The front end of a 16 mm air cylinder needs a head that guides and seals its 6 mm rod and lets in air for the return stroke at 6 bar. Take the rod's axis and the barrel's end face as datum. The barrel has an M18x1 thread 8 mm deep, then its 16 mm bore from 11 mm on, sealed by a 13 x 1.5 O-ring. It can be turned about its axis in its rear mount and is then locked, so the head may stop at any angle on its thread. The rod runs in a pressed bush, 10 mm across and 6 mm long, and a 6 x 1.5 O-ring. Air arrives by an M5 fitting on a line 15.5 mm beside the axis, parallel to the barrel. A cable tray rests 11 mm above the axis and takes two M3 screws 12.5 mm to the other side, 5 and 15 mm in front of the barrel's end face. A moving slide with a hollow 43 mm wide and 38 mm high surrounds it all. 400 a year.

Thread, seal groove, bush seat and seal pocket must share one axis, so the head is turned from 6061 and the rest is milled and drilled.

The hose line and the tray screws need width, but cable and tray need height. A 41 mm disc, 20 mm long, with flats 22 mm apart gives both. It clears the slide by 1 mm at each side, and the upper flat carries the tray.

The plug enters the barrel by 16 mm: thread first, then a 15.9 mm pilot. Its 13.6 mm groove leaves 1.2 mm for a 1.5 mm cord, a squeeze of 20 %. The rod's ring lies in an 8.5 mm pocket directly behind the bush, which shuts it in.

Air goes down a 2.5 mm hole from the M5 port and across into an 8 mm bore around the rod. The cross hole is drilled from outside, and a pressed 3 mm ball shuts its mouth.

CAD program (build123d, mm):

```python
"""Cylinder head. Z runs along the rod's axis from the head's front face toward the barrel, whose end face is at Z = 20; Y is up."""

from dataclasses import dataclass
from functools import cache
from math import radians, tan
from build123d import *

PX = (1, 0, 0)
NY = (0, -1, 0)
NZ = (0, 0, -1)
BOTH = (1, -1)
ON_BASE = (Align.CENTER, Align.CENTER, Align.MIN)
PITCH = {2.5: 0.45, 3: 0.5, 4: 0.7, 5: 0.8, 6: 1}
DRILL_POINT = 140
BALL_FIT = 2.97
BALL_SEAT = 3.2
BORE = 16
ROD_D = 6
BARREL_THREAD = 18
PLUG_L = 16
PLUG_SEAL = 13
PLUG_GROOVE = 13.6
HEAD_L, HEAD_D, HEAD_FLATS, FEED_Y, BUSH_D, BUSH_L = 20, 41, 22, 15.5, 10, 6
TRAY_SCREW_Y = 12.5
TRAY_SCREWS = (5, 15)


@dataclass(frozen=True)
class Holes:
    """Like holes. kind: drill, flat (bottomed), ream, tap or sink (90 degree countersink); lead: chamfer at the mouth."""
    kind: str
    d: float
    depth: float
    into: tuple
    at: list
    through: bool = False
    fine: float = 0
    lead: float = 0

    @property
    def pitch(self):
        return self.fine or PITCH[self.d]

    @property
    def pilot(self):
        """Diameter and full depth of the hole that is drilled first."""
        if self.kind == "tap":
            return round(self.d - self.pitch, 1), self.depth + (0 if self.through else round(1.5 * self.pitch + 0.3, 1))
        if self.kind == "ream":
            return round(self.d - 0.2, 1), self.depth
        return self.d, self.depth


def cut_holes(table):
    """Cuts a table of holes into the part that is being built."""
    for h in table:
        with Locations(*[Plane(p, z_dir=h.into) for p in h.at]):
            if h.kind == "sink":
                Cone(h.d / 2, 0, h.d / 2, align=ON_BASE, mode=Mode.SUBTRACT)
                continue
            Cylinder(h.d / 2, h.depth, align=ON_BASE, mode=Mode.SUBTRACT)
            if h.lead:
                Cone(h.d / 2 + h.lead, h.d / 2 - 0.1, h.lead + 0.1, align=ON_BASE, mode=Mode.SUBTRACT)
            if h.kind != "flat" and not h.through:
                d, depth = h.pilot
                if depth > h.depth:
                    Cylinder(d / 2, depth, align=ON_BASE, mode=Mode.SUBTRACT)
                with Locations((0, 0, depth)):
                    Cone(d / 2, 0, d / 2 / tan(radians(DRILL_POINT / 2)), align=ON_BASE, mode=Mode.SUBTRACT)


def outline(points, mode=Mode.ADD):
    """A polygon in the current sketch; a third number rounds that corner."""
    corners = [p[:2] for p in points]
    if sum(a[0] * b[1] - a[1] * b[0] for a, b in zip(corners, corners[1:] + corners[:1])) < 0:
        corners.reverse()
    face = Face(Wire.make_polygon(corners))
    for x, y, r in (p for p in points if len(p) == 3):
        face = face.fillet_2d(r, [face.vertices().sort_by_distance((x, y, 0))[0]])
    add(face, mode=mode)


def patch(u, v, r=0, mode=Mode.ADD):
    """A rectangle in the current sketch that spans u and v."""
    with Locations((sum(u) / 2, sum(v) / 2)):
        if r:
            RectangleRounded(abs(u[1] - u[0]), abs(v[1] - v[0]), r, mode=mode)
        else:
            Rectangle(abs(u[1] - u[0]), abs(v[1] - v[0]), mode=mode)


def turned(profile):
    """Half a section of (diameter, z) points, to revolve about Z."""
    with BuildSketch(Plane.XZ) as half:
        outline([(d / 2, z) for d, z in profile])
    return half.sketch


def groove(d, root, middle, width):
    return [(d, middle - width / 2), (root, middle - width / 2), (root, middle + width / 2), (d, middle + width / 2)]


PLUG_D, PLUG_RELIEF, PLUG_THREAD = BORE - 0.1, (16.4, 2), 7.5


def plug(start):
    """The end that screws into the barrel: relief, M18 x 1, and a pilot with its O-ring groove."""
    d, relief = PLUG_RELIEF
    points = [(d, 0), (d, relief), (BARREL_THREAD, relief), (BARREL_THREAD, PLUG_THREAD - 0.7), (BARREL_THREAD - 1.4, PLUG_THREAD), (PLUG_D, PLUG_THREAD),
              *groove(PLUG_D, PLUG_GROOVE, PLUG_SEAL, 2), (PLUG_D, PLUG_L - 0.5), (PLUG_D - 1, PLUG_L), (0, PLUG_L)]
    return [(d, start + z) for d, z in points]


HEAD_PROFILE = [(0, 0), (HEAD_D - 1, 0), (HEAD_D, 0.5), (HEAD_D, HEAD_L), *plug(HEAD_L)]
SEAL_D, SEAL_W, AIR_Z = 8.5, 2, 11.5
HEAD_SEAT = [(BUSH_D + 0.8, 0), (BUSH_D, 0.4), (BUSH_D, BUSH_L), (SEAL_D, BUSH_L), (SEAL_D, BUSH_L + SEAL_W)]
HEAD_BORES = [Holes("drill", ROD_D + 0.3, HEAD_L + PLUG_L, NZ, [(0, 0, HEAD_L + PLUG_L)], True),
              Holes("flat", 8, HEAD_L + PLUG_L - AIR_Z + 2, NZ, [(0, 0, HEAD_L + PLUG_L)])]
HEAD_HOLES = [Holes("tap", 5, 4.5, NZ, [(-FEED_Y, 0, HEAD_L)]), Holes("drill", 2.5, HEAD_L - AIR_Z + 1, NZ, [(-FEED_Y, 0, HEAD_L)]),
              Holes("ream", BALL_FIT, BALL_SEAT, PX, [(-HEAD_D / 2, 0, AIR_Z)]), Holes("drill", 2.5, HEAD_D / 2 - 3, PX, [(-HEAD_D / 2, 0, AIR_Z)]),
              Holes("tap", 3, 7.5, NY, [(TRAY_SCREW_Y, HEAD_FLATS / 2, z) for z in TRAY_SCREWS])]


@cache
def make_cylinder_head():
    """Rod guide and seal; air for the return stroke comes in beside the barrel, and the upper flat carries the cable tray."""
    with BuildPart() as part:
        revolve(turned(HEAD_PROFILE), Axis.Z)
        revolve(turned([(0, 0), *HEAD_SEAT, (0, BUSH_L + SEAL_W)]), Axis.Z, mode=Mode.SUBTRACT)
        with BuildSketch():
            for s in BOTH:
                patch((-HEAD_D, HEAD_D), (s * HEAD_FLATS / 2, s * HEAD_D))
        extrude(amount=HEAD_L, mode=Mode.SUBTRACT)
        cut_holes(HEAD_BORES + HEAD_HOLES)
    return part.part


result = make_cylinder_head()
```
